This is the right-hand of two rails that carry a 1U switch, 440 mm wide, 43.65 mm high and 450 mm deep, with at least 15 mm of support under its side. Take x rearward from 31.5 mm behind the front post's face, y up from the middle of the 44.45 mm unit, and z outward from a plane 223.35 mm off the rack's centre line. On that plane, from outside, lie a bracket on 5.5 mm rivets at x 7.75 and 33.25, y ±12.5, and a sliding plate on 5 mm rivet tails at x 367.5, 385.5, 436 and 454, y 0. The plate is 41.5 mm high with edges 7.2 mm deep, and must be held when the rail twists. Rivet tails stand 0.6 mm inward. Loads are 75 N down and 250 N sideways; scratches must not rust; 20,000 a year.

The unit less the switch leaves 0.8 mm, so the whole rail is 0.8 mm sheet. Quarter-hard stainless 301 stays clean where the switch scrapes it, without a coating. A progressive die makes every fold and hole.

The ledge lies on the unit's lower line and reaches 24 mm in from the datum plane, about 20 mm of it under the switch. Its front end is bevelled at 15° as a lead-in, and its front corner is rounded to 8 mm. The web ends 12 mm behind the last rivet, at 466 mm.

The top edge folds outward and down over the sliding plate's edge, with 0.25 mm of play, and holds it when the rail twists. The side load on it sets the steel: in stainless 430, with a yield point of about 300 MPa, it would yield slightly from about 180 N, which is 70 N short of the load. The load asks for 250 / 180 = 1.4 times that yield point, so about 420 MPa. Quarter-hard 301 has 515 MPa, and holds to about 180 x 515 / 300 = 309 N. It stretches as far as 430, so the folds and pads keep their shape, but it springs back more, and the die bends it further over to suit. Eight pads stand 1.5 mm inward and keep the switch 0.9 mm off the rivet tails. The rivet holes are 5.1 and 5.7 mm; four more 5.1 mm holes near the front stay empty.

The model, in FreeCAD:

```python
"""Right rail, of quarter-hard stainless 301."""

import math

import FreeCAD as App
import Part
from FreeCAD import Vector

RACK_UNIT = 44.45
RAIL_T, RAIL_LENGTH, RAIL_BEND = 0.8, 466, 1
LEDGE, LEDGE_FRONT_CORNER, LEDGE_REAR_CORNER = 24, 8, 2  # flat to its corners, to stay out of the unit below
LEAD_IN_ANGLE, LEAD_IN_LAND = 15, 0.2  # a bevel across the ledge's front end lifts the switch onto it
CURL_BEND, CURL_LIP, CURL_GAP = 2.4, 1.3, 0.25  # the curl wraps the extension's upper hem, and holds it when the rail twists
WEB_HOLE, HOLE_END, HOLE_PITCH, PAIR_PITCH = 5.1, 12, 18, 68.5
PAD_TOP, PAD_CORNER, PAD_HEIGHT, PAD_BLENDS = (3.5, 13), 1, 1.5, (0.4, 0.8)
PLATE_T = 2
PLATE_BEND = 1.6
EXTENSION_WIDTH = 41.5
HEM_BEND = PLATE_BEND
EYELET_D = 5.5
EYELET_X, EYELET_GRID, EYELET_PLAY = 20.5, (25.5, 25), 0.2
EYELET_HOLE = EYELET_D + EYELET_PLAY
FRONT_HOLES = [HOLE_END + pair + hole for pair in (0, PAIR_PITCH) for hole in (0, HOLE_PITCH)]
RIVET_XS = [RAIL_LENGTH - x for x in reversed(FRONT_HOLES)]
PAD_XS = [x + HOLE_PITCH / 2 for x in FRONT_HOLES] + [x - HOLE_PITCH / 2 for x in RIVET_XS]
EYELETS = [(EYELET_X + i * EYELET_GRID[0] / 2, j * EYELET_GRID[1] / 2) for i in (-1, 1) for j in (-1, 1)]
HEM_RADIUS = HEM_BEND + PLATE_T
LEDGE_Y, LEDGE_RUN = RAIL_T - RACK_UNIT / 2, LEDGE - RAIL_T - RAIL_BEND  # the face that the switch lies on, and its width
WEB_RUN = EXTENSION_WIDTH / 2 + CURL_GAP - LEDGE_Y - 2 * RAIL_BEND
CURL_RUN = 2 * HEM_RADIUS + CURL_GAP - RAIL_BEND - CURL_BEND


def edges_at(shape, z):
    """Selects the edges centred at this z."""
    return [e for e in shape.Edges if abs(e.CenterOfMass.z - z) < 0.01]


def pads(crest_radius):
    """Flat-topped pads with 45 degree walls, pointing inward, on stems as deep as the sheet."""
    length, width = PAD_TOP[0] + 2 * PAD_HEIGHT, PAD_TOP[1] + 2 * PAD_HEIGHT
    depth = RAIL_T + PAD_HEIGHT
    pad = Part.makeBox(length, width, depth, Vector(-length / 2, -width / 2, -depth))
    pad = pad.makeFillet(PAD_CORNER + PAD_HEIGHT, edges_at(pad, -depth / 2))
    pad = pad.makeChamfer(PAD_HEIGHT, edges_at(pad, -depth))
    pad = pad.makeFillet(crest_radius, edges_at(pad, -depth))
    return Part.makeCompound([pad.translated(Vector(x, 0, 0)) for x in PAD_XS])


def pad_roots(shape, z):
    """Selects the edges where the pads meet the web's face at this z."""
    return [
        e for e in edges_at(shape, z)
        if 1 < e.CenterOfMass.x < RAIL_LENGTH - 1 and abs(e.CenterOfMass.y) < PAD_TOP[1]
    ]


def sheet_side(ledge_radius, web_radius, curl_radius):
    """One side of the sheet's section, from the ledge's edge to the curl's lip, with its radius at each bend."""
    ledge_y, ledge_z = LEDGE_Y + RAIL_BEND, LEDGE_RUN - LEDGE
    web_y, web_z = ledge_y + WEB_RUN, RAIL_BEND
    curl_y, curl_z = web_y + RAIL_BEND - CURL_BEND, web_z + CURL_RUN
    d = math.sqrt(0.5)
    points = [
        Vector(0, ledge_y - ledge_radius, -LEDGE),
        Vector(0, ledge_y - ledge_radius, ledge_z),
        Vector(0, ledge_y, ledge_z + ledge_radius),
        Vector(0, web_y, web_z - web_radius),
        Vector(0, web_y + web_radius, web_z),
        Vector(0, curl_y + curl_radius, curl_z),
        Vector(0, curl_y, curl_z + curl_radius),
        Vector(0, curl_y - CURL_LIP, curl_z + curl_radius),
    ]
    ledge_middle = Vector(0, ledge_y - d * ledge_radius, ledge_z + d * ledge_radius)
    web_middle = Vector(0, web_y + d * web_radius, web_z - d * web_radius)
    curl_middle = Vector(0, curl_y + d * curl_radius, curl_z + d * curl_radius)
    curves = [
        Part.LineSegment(points[0], points[1]),
        Part.Arc(points[1], ledge_middle, points[2]),
        Part.LineSegment(points[2], points[3]),
        Part.Arc(points[3], web_middle, points[4]),
        Part.LineSegment(points[4], points[5]),
        Part.Arc(points[5], curl_middle, points[6]),
        Part.LineSegment(points[6], points[7]),
    ]
    return [curve.toShape() for curve in curves], points[0], points[-1]


# Ledge, web, and the curl that reaches outward over the bracket and the extension
bend_outside, curl_outside = RAIL_BEND + RAIL_T, CURL_BEND + RAIL_T
outer, outer_start, outer_end = sheet_side(bend_outside, RAIL_BEND, CURL_BEND)
inner, inner_start, inner_end = sheet_side(RAIL_BEND, bend_outside, curl_outside)
lip_end = Part.LineSegment(outer_end, inner_end).toShape()
ledge_end = Part.LineSegment(inner_start, outer_start).toShape()
section = Part.Wire(outer + [lip_end] + inner[::-1] + [ledge_end])
rail = Part.Face(section).extrude(Vector(RAIL_LENGTH, 0, 0))
for x, radius in ((0, LEDGE_FRONT_CORNER), (RAIL_LENGTH, LEDGE_REAR_CORNER)):
    corner = Vector(x, LEDGE_Y - RAIL_T / 2, -LEDGE)
    rail = rail.makeFillet(radius, [e for e in rail.Edges if e.CenterOfMass.distanceToPoint(corner) < 0.01])

# Lead-in
lead_in_depth = RAIL_T - LEAD_IN_LAND
lead_in = Part.makePolygon([
    Vector(0, LEDGE_Y - lead_in_depth, -LEDGE),
    Vector(lead_in_depth / math.tan(math.radians(LEAD_IN_ANGLE)), LEDGE_Y, -LEDGE),
    Vector(0, LEDGE_Y, -LEDGE),
    Vector(0, LEDGE_Y - lead_in_depth, -LEDGE),
])
rail = rail.cut(Part.Face(lead_in).extrude(Vector(0, 0, LEDGE_RUN)))

# Pads that guide the switch clear of the rivet tails, hollowed from behind, and the rivet holes
inside_blend, outside_blend = PAD_BLENDS
rail = rail.fuse(pads(outside_blend)).removeSplitter()
rail = rail.makeFillet(inside_blend, pad_roots(rail, -RAIL_T))
rail = rail.cut(pads(inside_blend).translated(Vector(0, 0, RAIL_T)))
rail = rail.makeFillet(outside_blend, pad_roots(rail, 0))
holes = [(x, 0, WEB_HOLE) for x in FRONT_HOLES + RIVET_XS] + [(x, y, EYELET_HOLE) for x, y in EYELETS]
rail = rail.cut([Part.makeCylinder(d / 2, 3 * RAIL_T, Vector(x, y, -2 * RAIL_T)) for x, y, d in holes])

result = rail
Part.show(result)
```
